Three handles feed the head of a portable magnetic drill through this shaft, which drives a rack of module 1.5, 12 mm wide, with its reference line 10.5 mm from the shaft's axis. Along that axis, from the rack's middle plane, two plain bushes of 25 mm bore run from 28 to 48 mm on either side; in the far one runs a separate collar, 14 mm in bore, from -27 to -48.2 mm, clamped by an M8 x 20 screw and a 3 mm washer, and the shaft has to go in from the handles' side past the rack. The handle rods have M10 x 1 ends, 12 mm long, under 12 mm shoulders; they cross the axis at 82 mm, 120 degrees apart, leaning 15 degrees outward. The feed force is 1,500 N, no grip at 100 mm radius should need over 250 N, and one may be loaded with 400 N; 1,500 shafts a year.

Thirteen teeth give a pitch radius of 9.75 mm, so 1,500 N needs 146 N at a grip before friction. So few teeth would be undercut, so the profile is shifted by 0.5, which also suits the rack's distance.

The tooth tips are 24 mm across and pass the 25 mm bush, so shaft and teeth are one piece. The teeth are 16 mm wide over a 12 mm rack. Necks of 17 mm, just under the root circle, let the hob run out.

At 400 N on a grip the teeth carry 40 N m / 9.75 mm = 4.1 kN. Half of it, 30 mm from the bush's middle, bends the neck on the handles' side with 128 MPa. The 400 N, 71 mm outside that bush, add 36 MPa, and the 40 N m twist the neck with 41 MPa: about 180 MPa together. Plain carbon steel would bear that, but the teeth need more. With all 4.1 kN at the tip of one tooth and a form factor of 2.3, its root sees 4,100 / (12 x 1.5) x 2.3 = about 520 MPa. That calls for tempered 42CrMo4, which yields at about 750 MPa: turned, hobbed, teeth hardened, journal ground to 24.96 mm.

The hub is 32 mm across, with a spot face and thread for each rod. The far end is a 13.97 mm spigot for the collar. Its thread starts below a 5 mm counterbore, which gives the end screw a length to stretch.

CAD program (CadQuery, mm):

```python
"""Pinion shaft."""

from math import acos, cos, pi, radians, sin, tan
import cadquery as cq

PITCH = {3: 0.5, 4: 0.7, 5: 0.8, 6: 1, 8: 1.25, 10: 1.5}  # ISO metric coarse
SIDE = 48
FEED_TEETH, FEED_BACKLASH = (1.5, 13, 0.5), 0.1
JOURNAL_D, NECK_END, PINION_NECK, FEED_W, END_THREAD = 24.96, 27, 17, 16, 19  # the necks pass the rack's teeth
END_COUNTERBORE = (8.5, 5)  # diameter, depth: it gives the end screw a length to stretch
PINION = [(13, 0.5 - SIDE), (13.97, 1 - SIDE), (13.97, -NECK_END), (PINION_NECK, -NECK_END), (PINION_NECK, NECK_END), (24, NECK_END), (JOURNAL_D, NECK_END + 1),
          (JOURNAL_D, SIDE), (31, SIDE), (32, 48.5), (32, 73), (28, 92), (26, 93)]
ROD_Z, ROD_LEAN, ROD_SEAT, ROD_SPOT, ROD_ANGLES = 82, 15, 14, 12.5, (81, 201, 321)
ROD_THREAD, ROD_PITCH, ROD_RUNOUT = 13.5, 1, (10.2, 1.5)  # M10 x 1 without a neck


def turned(steps):
    points = [(0, steps[0][1]), *[(d / 2, z) for d, z in steps], (0, steps[-1][1])]
    return cq.Workplane("XZ").polyline(points).close().revolve(360, (0, 0), (0, 1))


def drill(body, planes, d, depth):
    for plane in planes:
        body = body.cut(cq.Workplane(plane).circle(d / 2).extrude(-depth))
    return body


def tap(body, planes, d, depth, pitch=None):
    """A thread, and its tapping hole two pitches deeper."""
    pitch = pitch or PITCH[d]
    body = drill(body, planes, d, depth)
    return drill(body, planes, round(d - pitch + 0.001, 1), depth + 2 * pitch)


def tip(module, teeth, shift):
    return module * (teeth + 2 + 2 * shift)


def toothed(module, teeth, shift, backlash):
    """The outline of a 20 degree involute gear, with a tooth on +x."""
    pitch_r = module * teeth / 2
    base, root, top = pitch_r * cos(radians(20)), pitch_r - (1.25 - shift) * module, tip(module, teeth, shift) / 2
    middle = (base + top) / 2

    def involute(r):
        return tan(acos(min(base / r, 1))) - acos(min(base / r, 1))

    half = (module * (pi / 2 + 2 * shift * tan(radians(20))) - backlash) / (2 * pitch_r) + involute(pitch_r)

    def point(r, side, tooth):
        angle = 2 * pi * tooth / teeth + side * (half - involute(r))
        return r * cos(angle), r * sin(angle)

    outline = cq.Workplane("XY").moveTo(*point(root, -1, 0))
    for k in range(teeth):
        if k:
            outline = outline.lineTo(*point(root, -1, k))
        outline = (
            outline.lineTo(*point(base, -1, k))
            .threePointArc(point(middle, -1, k), point(top, -1, k))
            .lineTo(*point(top, 1, k))
            .threePointArc(point(middle, 1, k), point(base, 1, k))
            .lineTo(*point(root, 1, k))
        )
    return outline.close()


ROD_PLACES = [
    cq.Location((0, 0, 0), (0, 0, 1), a)
    * cq.Location((0, 0, ROD_Z), (0, 1, 0), 90 - ROD_LEAN)
    * cq.Location((0, 0, ROD_SEAT))
    for a in ROD_ANGLES
]
rod_seats = [cq.Plane(place) for place in ROD_PLACES]
rod_spots = [cq.Plane(place * cq.Location((0, 0, 6))) for place in ROD_PLACES]

shaft = turned(PINION).union(toothed(*FEED_TEETH, FEED_BACKLASH).extrude(FEED_W / 2, both=True))
shaft = drill(shaft, rod_spots, ROD_SPOT, 6)
shaft = drill(shaft, rod_seats, *ROD_RUNOUT)
shaft = tap(shaft, rod_seats, 10, ROD_THREAD, ROD_PITCH)

end = [cq.Plane(origin=(0, 0, PINION[0][1]), xDir=(1, 0, 0), normal=(0, 0, -1))]
shaft = drill(shaft, end, *END_COUNTERBORE)
shaft = tap(shaft, end, 8, END_THREAD)

result = shaft
```
